We need 100 axles a year for a cart that runs on greenhouse heating pipes. Each carries two rollers and turns with them. All positions are from the axle's middle, the same on both sides.

- Bearing units with a 25 mm bore and clamp collars grip from 321 to 349 mm.
- Each roller's hub has a 25.04 mm bore and sits from 262 to 312 mm. A 6 mm pin, pressed across the hub at 304 mm, has to drive it.
- The pipe bears on the roller at 275 mm, or up to 9 mm nearer the middle.
- On one of the two axles in each cart, a gearmotor with a 25 mm hollow shaft clamps near the middle. It is slid on from the end.

A roller carries 1.2 kN, and 2.4 kN when the cart rests on two. Peak drive torque is 60 N m. The air is humid and the axle gets no paint.

Bearings, rollers and gearmotor all have a 25 mm bore and slide on from the ends, so the axle is one plain diameter, turned and ground. Stainless 303 machines well and needs no coating under the clamps.

The largest moment is 2.4 kN × 69 mm = 166 N m, from the bearing's middle to the pipe's innermost contact. On 25 mm that is 108 MPa.

The cross holes weaken the bar, but at 304 mm they lie close to the bearing. The moment there is 2.4 × 31 = 74 N m, and on the reduced section about 82 MPa. The hole's edge about doubles this, to some 165 MPa, so it is still the most stressed spot on the axle. The axle turns, so this stress reverses at every turn. A small polished sample of 303 bears about 240 MPa of that, but finish and size leave about 180 MPa for a reamed hole in a 25 mm bar. That is only 1.1 times the stress with the cart on two rollers, and 2.2 times with it on four. The holes are 6.01 mm, since the pin is held by the roller's hub. If one pin takes all 60 N m, it sees 2.4 kN at each side of the axle, or 85 MPa in shear.

At 700 mm long, the axle ends 1 mm past the bearings. A 1 mm chamfer at each end leads it into the bores.

The model, in build123d:

```python
"""Axle. Along z."""

from build123d import *

PITCH = {2: 0.4, 2.5: 0.45, 3: 0.5, 4: 0.7, 5: 0.8, 6: 1, 8: 1.25, 10: 1.5}  # ISO 261 coarse
X = Vector(1, 0, 0)
CUT = Mode.SUBTRACT


def both(value, middle=0):
    return middle - value, middle + value


DRILLED = []


def turned(profile, mode=Mode.ADD):
    """A body about z from (diameter, z) corners; a third number chamfers that corner."""
    with BuildSketch(Plane.XZ) as sketch:
        Polygon(*[(point[0] / 2, point[1]) for point in profile], align=None)
        for d, z, size in (point for point in profile if len(point) > 2):
            chamfer(sketch.vertices().sort_by_distance((d / 2, z, 0))[0], size)
    revolve(sketch.sketch, Axis.Z, mode=mode)


def holes(d, depth, out, spots, thread=0):
    """Holes from the spots into the piece; a thread is drawn at its major diameter, over its tap drill."""
    DRILLED.extend((Vector(spot), out, d, depth, thread) for spot in spots)
    steps = [(d, thread), (d - PITCH[d], depth)] if 0 < thread < depth else [(d, depth)]
    for across, deep in steps:
        with Locations(*[Plane(spot, z_dir=out) for spot in spots]):
            Cylinder(across / 2, deep, align=(Align.CENTER, Align.CENTER, Align.MAX), mode=CUT)


AXLE_D = 25
AXLE_HALF = 350
CROSS_PIN, CROSS_PIN_X = (6, 45), 304  # next to the bearing, where the axle is bent least

with BuildPart() as axle:
    turned([(0, -AXLE_HALF), (AXLE_D, -AXLE_HALF, 1), (AXLE_D, AXLE_HALF, 1), (0, AXLE_HALF)])
    holes(CROSS_PIN[0] + 0.01, AXLE_D, X, [(AXLE_D / 2, 0, z) for z in both(CROSS_PIN_X)])

result = axle.part
```
